Outer half of a toy robot's right forearm, wanted 50,000 times a year. It and an inner half close round a beam at the elbow and the wrist of a hand that turns 90 degrees each way.

Measure from the elbow's centre along the forearm's axis, in the seam. The elbow is a 17 mm radius ball. Its beam has a 4 mm web on the seam, 8.9 mm between flanges, and a 3.2 mm hole 25 along and 6 above the axis. The inner half has a second hole 44 along and 8 below, with a recess 4.6 across and 1.2 deep; both are reached from the body's side, by 2.6 mm tapping screws, 12 long at the beam and 8 long at the second hole.

The hand's 14 mm stem carries a 14 x 1.5 O-ring. Behind it is a 19 mm flange, its front face 53.2 along, with a lug 8 wide and 12.5 out, which points up at mid turn. The hand's body starts at 56.7. It is pulled with 67 N.

Two half barrels that part at the seam trap the hand without any fastener of its own. This half is a moulded ABS shell, round and up to 39 mm across, with stepped bands.

At the wrist a 3 mm end wall surrounds the stem with a 14.3 mm bore. Its outer 1.6 mm are widened to 16.5 mm, which squeezes the O-ring and gives the hand its friction. The remaining 1.4 mm lip holds the flange: 67 N straight out over π × 16.5 × 1.4 = 73 mm² is under 1 MPa. A sideways pull levers on the lip and is to be tested. A block beside the flange stops the lug at one end of the turn.

At the elbow the mouth's inner edge stands 17.3 mm from the centre, so it clears the ball by 0.3 mm. A 5.4 mm boss stops 2 mm short of the seam and fits between the beam's flanges; a long screw from the inner half clamps the web. The second boss has a spigot that lines up the seam.

The model, in FreeCAD:

```python
"""Forearm outer right. z runs from the elbow's centre to the hand, the seam is y = 0, and the outer half, FRONT, lies at -y.
It is drawn as a left one with x up and mirrored at the end, so that up is -x in the result."""

import math
import FreeCAD as App
import Part
from FreeCAD import Vector

WALL = 1.6
RIB_DRAFT = 0.75  # of bosses, ribs and end walls
PIN_DRAFT = 0.6  # of pilot holes and journals
RING_DRAFT = 4  # of ring faces that the parting halves
REACH = 45  # further than any skin stands from its parting
SLIP = 0.2
PLAY = 0.3
LEAD_IN = 0.3
CORD, GLAND_DEPTH = 1.5, 1.25  # the O-ring, squeezed by a sixth, holds the hand where it is set
LUG_W, STOP_T = 8, 2.2  # of the lugs and ribs that end a turn
FRONT = -1
PILOT_D, PILOT_DEPTH = 2.1, 22
BOSS_D = 5.4
SPIGOT_D, SPIGOT_H = 4.4, 1.2
TANG = 4  # thickness of whatever two bosses clamp between them
ELBOW_R = 17
TONGUE_AT = (6, 25)  # the hole in the elbow's beam: up, along
FOREARM = [(15, 11), (16.3, 16), (17.1, 16.6), (17.8, 21), (18.5, 21.6), (18.9, 26), (19.5, 26.6), (19.6, 36, 60), (18, 48, 30), (15.2, 56, 1.5)]  # radius, along
FOREARM_ROOM = [(13.1, 10), (14.7, 16), (16.3, 21.6), (17.5, 27), (18, 36, 60), (16.4, 47.6, 30), (14.6, 53)]
WRIST = 56.4
WRIST_D = 14
WRIST_FLANGE_D = 19
WRIST_WALL = 3
FOREARM_SCREW = (-8, 44)
NOTCH_AT, NOTCH = 19, 2.6


def slope(degrees):
    return math.tan(math.radians(degrees))


def turned(profile):
    """The front half of a body of revolution about z, from the corners (radius, z, rounding) of its section."""
    return outline(profile).revolve(Vector(0, 0, 0), Vector(0, 0, FRONT), 180)


def lens(r0, r1, z, way):
    """Two corners of a ring face that leans back from z at r0, so that it leaves the mould; way: where it looks along z."""
    return [(r0, z), (r1, z - way * abs(r1 - r0) * slope(RING_DRAFT))]


def gland(journal, z0, z1):
    """Half the bore of a journal along z, from z0 to z1, with the recess for its O-ring at the upper end."""
    bore, recess = (journal + PLAY) / 2, journal / 2 + GLAND_DEPTH
    return turned([(0, z0), (bore, z0), *lens(bore, recess, z1 - CORD - 0.1, -1), (recess, z1 + 1), (0, z1 + 1)])


def outline(corners):
    """A face in the XZ plane from its corners (x, z) or (x, z, radius); a radius gives way where the sides are too short for it."""
    points, turns = [Vector(c[0], 0, c[1]) for c in corners], []
    for k, (corner, at) in enumerate(zip(corners, points)):
        if len(corner) == 2:
            turns.append((at,))
            continue
        after = (k + 1) % len(points)
        back, on = points[k - 1] - at, points[after] - at
        angle = back.getAngle(on) / 2
        run = min(
            corner[2] / math.tan(angle),
            back.Length * (0.49 if len(corners[k - 1]) == 3 else 0.9),
            on.Length * (0.49 if len(corners[after]) == 3 else 0.9),
        )
        back.normalize()
        on.normalize()
        middle = (back + on).normalize() * (run * (1 - math.sin(angle)) / math.cos(angle))
        turns.append((at + back * run, at + middle, at + on * run))
    edges = []
    for before, turn in zip([turns[-1], *turns], turns):
        edges.append(Part.makeLine(before[-1], turn[0]))
        if len(turn) == 3:
            edges.append(Part.Arc(*turn).toShape())
    return Part.Face(Part.Wire(edges))


def rib(x0, x1, y0, y1, z0, z1, draft=RIB_DRAFT):
    """A block that has these sizes at y0 and grows by its draft toward y1, which lies below y0."""
    grow = (y0 - y1) * slope(draft)
    return Part.makeWedge(x0 - grow, y1, z0 - grow, z0, x0, x1 + grow, y0, z1 + grow, z1, x1)


def rod(start, end, d, draft):
    """A round body that has the diameter d at start and grows by its draft toward end."""
    way = end - start
    return Part.makeCone(d / 2, d / 2 + way.Length * slope(draft), way.Length, start, way)


def depth_of(skin, x, z):
    """How far a skin stands from the parting at x, z."""
    return Part.makeLine(Vector(x, 0, z), Vector(x, FRONT * REACH, z)).common(skin).Length


def boss(place, gap=0.0):
    """A screw boss of the front half. gap: what it clamps together with the rear one."""
    x, z = place
    return rod(Vector(x, FRONT * (gap / 2 or -1), z), Vector(x, FRONT * REACH, z), BOSS_D, RIB_DRAFT)


def spigot(place):
    """The front boss reaches into the rear one and locates the halves."""
    x, z = place
    pin = Part.makeCylinder(SPIGOT_D / 2, SPIGOT_H + 1, Vector(x, -1, z), Vector(0, 1, 0))
    return pin.makeChamfer(LEAD_IN, [e for e in pin.Edges if isinstance(e.Curve, Part.Circle)])


def screw_hole(place, skin, gap=0.0):
    """The pilot hole, cored to near the skin."""
    x, z = place
    depth = min(depth_of(skin, x, z) - 2 * WALL, PILOT_DEPTH)
    return rod(Vector(x, 0 if gap else SPIGOT_H, z), Vector(x, -depth, z), PILOT_D, -PIN_DRAFT)


def forearm_skin(wall=0.0):
    """A banded barrel along z from the elbow's centre. With wall: the room inside."""
    corners, end = (FOREARM_ROOM, WRIST - WRIST_WALL) if wall else (FOREARM, WRIST)
    return turned([(0, corners[0][1] - 0.3), *corners, (WRIST_D / 2, end), (0, end)])


def wrist_bore():
    return gland(WRIST_D, WRIST - 6, WRIST)


def forearm_notch():
    return Part.makeBox(10, NOTCH, NOTCH, Vector(12, -NOTCH / 2, NOTCH_AT - NOTCH / 2))


def make_forearm_outer_left():
    flange = WRIST - WRIST_WALL - SLIP
    stop = rib(-LUG_W / 2 - STOP_T, -LUG_W / 2 - 0.06, FRONT * (WRIST_FLANGE_D / 2 - 0.4), FRONT * REACH, flange - 2.5, WRIST, PIN_DRAFT)  # ends the wrist's turn
    room = forearm_skin(WALL).cut([boss(TONGUE_AT, TANG), boss(FOREARM_SCREW), stop])

    skin = forearm_skin()
    forearm = skin.cut([*room.Solids, wrist_bore(), forearm_notch()])
    forearm = forearm.cut(Part.makeSphere(ELBOW_R + 0.1))
    forearm = forearm.fuse(spigot(FOREARM_SCREW)).removeSplitter()
    forearm = forearm.cut([screw_hole(TONGUE_AT, skin, TANG), screw_hole(FOREARM_SCREW, skin)])
    return forearm.removeSplitter()


piece = make_forearm_outer_left()

result = piece.mirror(Vector(0, 0, 0), Vector(1, 0, 0))
Part.show(result)
```
